Wet samples and dishes of up to 5 kg stand on this shelf in a vacuum drying oven, at up to 220 °C and in water vapour, which must also be able to rise through it. The chamber's walls are 254 mm apart, and on each a rail with a flat top reaches 14 mm inward; measured from the chamber's front rim, the rails run from 14 to 350 mm and the back wall stands at 355 mm. The user draws the shelf out by hand for loading and cleaning, and it must lie wholly behind the rim when the door shuts; 400 are needed a year.

A loose flat sheet is the easiest shelf to draw out and wipe, so I add no bends or runners. It is 304 stainless steel, passivated, which stands hot vapour.

At 250 mm wide it has 2 mm of play at each wall and lies 12 mm deep on each rail. At 344 mm long its front edge is 6 mm behind the rim when its rear edge is level with the rails' ends. It then stands 8 mm out from the rails, where fingers can get under it.

Vapour rises through 1,898 holes of 3.2 mm in staggered rows, with at least 3.7 mm of steel between them. A turret press punches them and parts the sheet with standard tools. Square corners and raw punched edges can cut the user's hands, so the four corners are rounded to a radius of 3 mm. All edges and holes are then brushed on both faces, before passivating, until no burr or sharp edge is left.

The thickness is 1.2 mm. With 50 N in a line along the middle of a 240 mm span, the 254 mm of steel left between the holes sees (50 × 240 / 4) / (254 × 1.2² / 6) = 49 MPa. It sags by about 2 mm.

CAD program (FreeCAD, mm):

```python
"""Shelf: x across the chamber, y toward its back wall, z up.

The origin is the middle of the underside, 178 mm behind the chamber's front rim.
"""

import FreeCAD as App
import Part
from FreeCAD import Vector

SHELF_W = 250
SHELF_L = 344
SHELF_T = 1.2
SHELF_R = 3  # corners; all edges and holes are deburred too, to spare the user's hands
SHELF_HOLE, SHELF_PITCH, SHELF_COUNT = 3.2, (7, 12), (35, 28)


def grid(px, py, nx, ny):
    """Points of a grid centred on the origin."""
    return [
        Vector((i - (nx - 1) / 2) * px, (j - (ny - 1) / 2) * py, 0)
        for i in range(nx)
        for j in range(ny)
    ]


(px, py), (nx, ny) = SHELF_PITCH, SHELF_COUNT
places = [*grid(px, py, nx, ny), *grid(px, py, nx - 1, ny - 1)]
holes = [Part.Wire(Part.makeCircle(SHELF_HOLE / 2, p)) for p in places]
x, y = SHELF_W / 2 - SHELF_R, SHELF_L / 2 - SHELF_R  # centres of the rounded corners
corners = [
    Part.makeCircle(SHELF_R, Vector(i * x, j * y, 0), Vector(0, 0, 1), start, start + 90)
    for i, j, start in ((1, 1, 0), (-1, 1, 90), (-1, -1, 180), (1, -1, 270))
]
sides = [
    Part.makeLine(a.Vertexes[-1].Point, b.Vertexes[0].Point)
    for a, b in zip(corners, corners[1:] + corners[:1])
]
outline = Part.Wire([edge for pair in zip(corners, sides) for edge in pair])
face = Part.makeFace([outline, *holes], "Part::FaceMakerBullseye")
shelf = face.extrude(Vector(0, 0, SHELF_T))

result = shelf
Part.show(result)
```
